Each drive wheel of a mobile robot slides up and down on two upright pillars and is pressed to the floor by a coil spring. This part joins the pillars' tops and holds the spring's upper end.

Datum: the part's underside, midway between the pillars.

- Pillars: 16 mm ground shafts, 128 mm apart, ending 5 mm above the datum, with an M8 thread in each end. They must stay parallel, since ball bushings run on them.
- Spring: 30 mm outside, on the centre, its end 3 mm above the datum. It pushes up with 266 N at rest and 434 N at full travel.
- Polyurethane washers, 30 mm across, lie against the underside round each pillar and stop the wheel.
- Wiring passes 19 mm to one side of the pillars' line. Above the datum 21 mm is free, but only 14 mm over one corner, past a diagonal from 66 mm along and 18 mm across to 79 mm along on the pillars' line.
- Indoors, dry. 200 a year.

The bridge is a beam loaded in the middle, and it also sets the pillars' spacing. The second job decides the process: I mill it from 6061-T6 plate and cut both pillar seats and the spring pocket from below in one set-up, so that the spacing doesn't depend on re-clamping.

The seats are 16.012 mm in bore and 5 mm deep. Above each, a 9 mm hole takes an M8 screw, with 7 mm of metal under its head. The spring sits in a pocket 31 mm across and 3 mm deep, which keeps it from wandering.

The plate is 164 by 36 by 12 mm. That leaves 18 mm round each pillar's centre, enough to back the 30 mm washers fully. Bending at the pocket, where 9 mm remain: 434 × 128 / 4 = 13,900 N mm, over 36 × 9² / 6 = 486 mm³, gives 29 MPa. The alloy yields at about 275 MPa, so stiffness and screw seats set the thickness, not strength.

The model, in OpenSCAD:

```openscad
// Spring bridge.

$fn = 96;
eps = 0.5;

CLEAR_M8 = 9;
SEAT = 0.012;

SLIDE_T = 36;
PILLAR_D = 16;
PILLAR_Y = 64;
PILLAR_SEAT = 5;  // both ends of a pillar stand so deep in bored seats
SEAT_D = PILLAR_D + SEAT;
BRIDGE_T = 12;
SPRING_POCKET = 3;
SPRING_D = 30;

// What is bored for a pillar's end; both seats are cut in one set-up.
module pillar_seat() {
    rotate_extrude()
        polygon([
            [0, -eps],
            [(SEAT_D + 1) / 2, -eps],
            [(SEAT_D + 1) / 2, 0],
            [SEAT_D / 2, 0.5],
            [SEAT_D / 2, PILLAR_SEAT],
            [0, PILLAR_SEAT]
        ]);
}

module spring_pocket() {
    translate([0, 0, -eps])
        cylinder(d = SPRING_D + 1, h = SPRING_POCKET + eps);
}

module bridge() {
    difference() {
        linear_extrude(BRIDGE_T)
            offset(r = 4)
                square([2 * PILLAR_Y + SLIDE_T - 8, SLIDE_T - 8], center = true);

        spring_pocket();

        for (x = [PILLAR_Y, -PILLAR_Y])
            translate([x, 0, 0]) {
                pillar_seat();
                translate([0, 0, -eps])
                    cylinder(d = CLEAR_M8, h = BRIDGE_T + 2 * eps);
            }
    }
}

bridge();
```
